This part joins a robot's rolling forearm flange to its wrist fork, 102 mm ahead, and houses a coil of cable. Datum: the roll axis on the flange's face; x forward, y left, z up.

- Flange: 90 mm across; spigot 56 x 2; M5 threads at (±26, ±26); a 4 mm pin at y 36, standing out 5.5.
- Fork, at x 102: 106 wide, 74 high; M4 threads at (±46, ±29); 4 mm pins at (−46, 13) and (46, −13), standing out 5.5.
- The coil is 47 mm across, from x 68 to 97. It ends at a 3 mm bar held by two M3 screws at y −45, z −18 and −7. Their heads are 1.7 high and must stay behind the fork's face.
- All joint screws are reached from outside.
- 90 N m of bending, 34 of twist.
- 300 a year.

A round end, a nearly rectangular end and a hollow between them make this a casting: A356-T6 round one core, milled at both ends and from both sides.

The waist is 64 mm outside and 52 inside. Bending of 90 N m gives only 6 MPa there, so the 6 mm wall is a casting wall, not one set by strength. Inside, it widens towards the fork to about 56 x 78 mm, where the coil lies.

Each end has a 7 mm flange, with side pockets that let the screws in from outside. The rear ones need an offset wrench head, since the neck flares out in front of them. The four M4, at 3.9 kN each, hold 4 x 3.9 x 0.15 x 54 = 126 N m by friction, against 34.

One fork pin has a reamed hole, the other a slot that points at it, so their spacing can't jam. The bar lies in a recess 5.2 deep, which hides its 3 mm and the screw heads.

CAD program (build123d, mm):

```python
"""Forearm neck. Its x is 90 more than the brief's: the flange's face is at x = 90, the fork's at x = 192."""

import math
from bisect import bisect
from dataclasses import dataclass
from functools import cache
from itertools import accumulate
from build123d import *

DRAFT = 1  # castings
LEAD_IN = 0.5  # chamfer of seats and spigots
FIT = 0.04  # added to a pin's diameter for the width of its slot
PITCH = {3: 0.5, 4: 0.7, 5: 0.8, 6: 1.0, 10: 1.5}
CLEARANCE = {3: 3.4, 4: 4.5, 5: 5.5, 6: 6.6, 10: 12}
COUNTERBORE = {3: 6, 4: 8, 5: 9.5, 6: 11}
WASHER_M4, WASHER_M5 = (9, 4.3, 0.8), (10, 5.3, 1)  # ISO 7089, 300 HV, under the screws that carry the links


def polar(r, angle):
    return r * math.cos(math.radians(angle)), r * math.sin(math.radians(angle))


def corners(u, v, at=(0, 0)):
    return [(at[0] + a * u, at[1] + b * v) for a, b in ((1, 1), (-1, 1), (-1, -1), (1, -1))]


def xyz(vector):
    return [round(c, 4) for c in vector]


def front(x, y=0, z=0):
    return Plane((x, y, z), (0, 1, 0), (1, 0, 0))


def back(x, y=0, z=0):
    return Plane((x, y, z), (0, -1, 0), (-1, 0, 0))


def side(y, x=0, z=0, slope=0):
    """A face that looks away from the link's middle, on the right for a negative y."""
    return Plane((x, y, z), (polar(1, slope)[0], 0, polar(1, slope)[1]), (0, math.copysign(1, y), 0))


@dataclass
class Holes:
    """Equal holes, from a face down. Threads are drilled three pitches deeper than they are tapped."""

    face: Plane
    at: list
    d: float
    depth: float
    kind: str = "drilled"  # or "tapped", "reamed"
    head: tuple = ()  # counterbore: diameter, depth
    sink: float = 0  # countersink diameter
    clear: float = 0  # how far above the face the counterbore cuts
    point: float = 140  # of the drill

    @property
    def drill(self):
        return {"tapped": self.d - PITCH.get(self.d, 0), "reamed": round(self.d - 0.2, 1)}.get(self.kind, self.d)

    @property
    def drill_depth(self):
        return self.depth + {"tapped": 3 * PITCH.get(self.d, 0), "reamed": 1}.get(self.kind, 0)

    def heads(self, rise=0):
        """Where screw heads bear: in the counterbores, or so far above the face."""
        return [self.face.location * Pos(u, v, rise - (self.head[1] if self.head else 0)) for u, v in self.at]

    def threads(self):
        mouths = [self.face.from_local_coords(p) for p in self.at]
        return [{"male": False, "d": self.d, "pitch": PITCH[self.d], "from": xyz(p), "to": xyz(p - self.face.z_dir * self.depth)} for p in mouths]

    def cutter(self):
        r, tip = self.d / 2, self.drill / 2
        mouth = [(self.head[0] / 2, self.clear), (self.head[0] / 2, -self.head[1]), (r, -self.head[1])] if self.head else [(r, self.clear)]
        if self.sink:
            mouth = [(self.sink / 2, 0), (r, r - self.sink / 2)]
        floor = [(r, -self.depth), (tip, -self.depth - 0.1)] if tip < r else []
        return turned([(0, self.clear), *mouth, *floor, (tip, -self.drill_depth), (0, -self.drill_depth - tip / math.tan(math.radians(self.point / 2)))])


def tapped(face, at, m, depth):
    return Holes(face, at, m, depth, "tapped")


def reamed(face, at, d, depth):
    return Holes(face, at, d, depth, "reamed")


def bolted(face, at, m, depth, sunk=0):
    return Holes(face, at, CLEARANCE[m], depth, head=(COUNTERBORE[m], sunk) if sunk else ())


@dataclass
class Seat:
    """A stepped bore with a lead-in at each step: (diameter, depth from the face). fits: the diameters that are fine bored."""

    face: Plane
    steps: list
    fits: tuple = ()

    def cutter(self):
        outline, top = [(0, 0)], 0
        for d, depth in self.steps:
            outline += [(d / 2 + LEAD_IN, -top), (d / 2, -top - LEAD_IN), (d / 2, -depth)]
            top = depth
        return turned([*outline, (0, -top)])


@dataclass
class Pocket:
    """A recess or window, with round corners."""

    face: Plane
    length: float
    width: float
    corner: float
    depth: float
    clear: float = 0  # how far above the face it cuts

    def outline(self):
        with BuildSketch() as sketch:
            if 2 * self.corner < self.width:
                RectangleRounded(self.length, self.width, self.corner)
            else:
                SlotOverall(self.length, self.width)
        return sketch.face()

    def cutter(self):
        return Solid.extrude(Pos(0, 0, self.clear) * self.outline(), (0, 0, -self.depth - self.clear))


def turned(outline):
    """The solid of a closed (radius, z) outline."""
    return Solid.revolve(Face(Wire.make_polygon([(r, 0, z) for r, z in outline])), 360, Axis.Z)


def machine(*features):
    """Cuts holes, seats, pockets and grooves into the part that is being built."""
    for feature in features:
        with Locations(*[feature.face.location * Pos(*p) for p in getattr(feature, "at", [(0, 0)])]):
            add(feature.cutter(), mode=Mode.SUBTRACT)


PILOT = 2
DOWEL_TRAVEL = 0.5  # the second dowel of a pair has so much room each way along its slot
TIE_BAR_BOLTS = [(0, 0), (0, 11)]
TIE_NOTCHES = (27, 45)
POCKET_FLANGE = 7  # under the screws that sit in pockets


def screw_pockets(x, way, y, z, washer):
    """Four notches, milled from the sides, whose wall at x is the seat of a screw's washer at (y, z)."""
    r = washer[0] / 2
    return [Pocket(side(a * (y - r - 0.25), x + way * 14, b * (z - r - 2.7 + 16)), 28, 32, 3, 0, clear=26) for a, b in corners(1, 1)]


DISC_D, DISC_FRONT, DISC_SPIGOT, NECK_BOLTS = 90, 90, 56, corners(26, 26)
COIL = (18, 12, 2.5)  # of the harness in the neck, which winds up and down as the flange rolls: radius, pitch, turns
NECK_END, NECK_WAIST, NECK_FLARE = 192, (128, 32), 66  # x of its end; x and radius of the waist; radius that the cone would reach
NECK_END_BOLTS, NECK_DOWELS = corners(46, 29), [(-46, 13), (46, -13)]
NECK_ROOM = [(70, 23, 23, 23, 2), (100, 23, 23, 23, 2), (128, 26, 26, 26, 2), (150, 27.5, 33, 33, 2.3), (175, 28, 39, 39, 2.8), (212, 28, 39, 39, 2.8)]
WRIST_FORK_HALF = 53
WRIST_ROOT_HALF = 37
DISC_DOWEL = reamed(front(DISC_FRONT), [(36, 0)], 4, 5)
NECK_SEAT = Seat(back(DISC_FRONT), [(DISC_SPIGOT, PILOT + 1)], (DISC_SPIGOT,))
NECK_HOLES = bolted(back(DISC_FRONT), NECK_BOLTS, 5, POCKET_FLANGE + 1)
NECK_ROOT_PIN = reamed(back(DISC_FRONT), [(-y, z) for y, z in DISC_DOWEL.at], 4, 6)
NECK_END_HOLES = bolted(front(NECK_END), NECK_END_BOLTS, 4, POCKET_FLANGE + 1)
NECK_PIN = reamed(front(NECK_END), NECK_DOWELS[:1], 4, 6)
NECK_SLOT_WIDTH = NECK_PIN.d + FIT
NECK_SLOT_FACE = Plane((NECK_END, *NECK_DOWELS[1]), (0, *NECK_DOWELS[1]), (1, 0, 0))
NECK_SLOT = Pocket(NECK_SLOT_FACE, NECK_SLOT_WIDTH + 2 * DOWEL_TRAVEL, NECK_SLOT_WIDTH, NECK_SLOT_WIDTH / 2, NECK_PIN.depth)
NECK_BAR_RECESS = Pocket(front(NECK_END, 8.5 - TIE_NOTCHES[1], TIE_BAR_BOLTS[1][1] / 2 - COIL[0]), 28, 22, 3.5, 5.2)
NECK_BAR_THREADS = tapped(front(NECK_END - NECK_BAR_RECESS.depth, -TIE_NOTCHES[1], -COIL[0]), TIE_BAR_BOLTS, 3, 6)
NECK_POCKETS = screw_pockets(DISC_FRONT + POCKET_FLANGE, 1, *NECK_BOLTS[0], WASHER_M5) + screw_pockets(NECK_END - POCKET_FLANGE, -1, *NECK_END_BOLTS[0], WASHER_M4)


def rounded(points, face=Plane.XY):
    """A closed outline through (x, y, corner radius)."""
    with BuildSketch() as sketch:
        with BuildLine():
            Polyline([p[:2] for p in points], close=True)
        make_face()
        for x, y, r in points:
            if r:
                fillet(sketch.vertices().sort_by_distance((x, y, 0))[0], r)
    outline = sketch.face()
    return face * (outline if outline.normal_at().Z > 0 else -outline)


def lean(height):
    return height * math.tan(math.radians(DRAFT))


def section(x, high, right, left, n):
    """A superellipse across x, with draft from the parting at y = 0. n: 2 is an ellipse, 6 nearly square."""
    edges = []
    for wide in (left, -right):
        draft = 1.5 * lean(abs(wide))
        turns = [k * math.pi / 400 for k in range(401)]
        rise = [math.sin(t) ** (2 / n) if 0 < k < 400 else 0 for k, t in enumerate(turns)]
        fine = [Vector(x, wide * r, (high - draft * r) * math.copysign(abs(math.cos(t)) ** (2 / n), math.cos(t))) for t, r in zip(turns, rise)]
        run = [0, *accumulate((b - a).length for a, b in zip(fine, fine[1:]))]
        spots = [(bisect(run, s := run[-1] * k / 12) - 1, s) for k in range(1, 12)]
        points = [fine[0], *(fine[i] + (fine[i + 1] - fine[i]) * ((s - run[i]) / (run[i + 1] - run[i])) for i, s in spots), fine[-1]]
        ways = [Vector(0, way * wide, -draft).normalized() * (run[-1] / 12) for way in (1, -1)]
        edges.append(Edge.make_spline(points, ways, parameters=list(range(13)), scale=False))
    return Wire(edges)


def lofted(rows, count=14):
    """A smooth solid through the rows, on curves that never overshoot them."""
    steps = [b[0] - a[0] for a, b in zip(rows, rows[1:])]
    rates = [[(v - u) / h for u, v in zip(a, b)] for a, b, h in zip(rows, rows[1:], steps)]
    slopes = [rates[0], *([2 * p * q / (p + q) if p * q > 0 else 0 for p, q in zip(a, b)] for a, b in zip(rates, rates[1:])), rates[-1]]
    sections = []
    for i in range(count):
        x = rows[0][0] + i * sum(steps) / (count - 1)
        k = min(bisect([r[0] for r in rows], x) - 1, len(steps) - 1)
        t, h = (x - rows[k][0]) / steps[k], steps[k]
        sections.append(section(*((1 + 2 * t) * (1 - t) ** 2 * a + t * (1 - t) ** 2 * h * p + t * t * (3 - 2 * t) * b + t * t * (t - 1) * h * q
                                  for a, b, p, q in zip(rows[k], rows[k + 1], slopes[k], slopes[k + 1]))))
    return Solid.make_loft(sections)


@cache
def neck_skin():
    (waist_x, waist), rim = NECK_WAIST, DISC_D / 2 - 1
    with BuildPart() as skin:
        with BuildSketch():
            with BuildLine():
                Polyline((NECK_END, NECK_FLARE), (NECK_END, 0), (DISC_FRONT, 0), (DISC_FRONT, rim), (DISC_FRONT + POCKET_FLANGE, rim))
                Spline((DISC_FRONT + POCKET_FLANGE, rim), (waist_x, waist), (waist_x + 22, waist + 10), (NECK_END, NECK_FLARE), tangents=((1, -0.7), (1, 0.55)))
            make_face()
        revolve(axis=Axis.X)
        top = [(waist_x - 14, waist + 1.5), (NECK_END + 5, WRIST_ROOT_HALF + 1.3), (NECK_END + 5, 80), (waist_x - 14, 80)]
        for s in (1, -1):  # flats above and below, leaning from the parting
            with BuildPart(mode=Mode.SUBTRACT):
                extrude(rounded([(x, s * z, 0) for x, z in top], Plane.XZ), NECK_FLARE + 1, both=True, taper=-DRAFT)
        for s in (1, -1):  # flats at the sides
            extrude(rounded([(waist_x + 10, s * 39, 0), (NECK_END - POCKET_FLANGE, s * WRIST_FORK_HALF, 0), (NECK_END + 5, s * WRIST_FORK_HALF, 0), (NECK_END + 5, s * 80, 0), (waist_x + 10, s * 80, 0)]), 60, both=True, mode=Mode.SUBTRACT)
    return skin.part


@cache
def neck_room():
    return lofted(NECK_ROOM)


with BuildPart() as neck:
    add(neck_skin())
    add(neck_room(), mode=Mode.SUBTRACT)
    machine(NECK_SEAT, NECK_HOLES, NECK_ROOT_PIN, NECK_END_HOLES, NECK_PIN, NECK_SLOT, NECK_BAR_RECESS, NECK_BAR_THREADS, *NECK_POCKETS)

result = neck.part
```
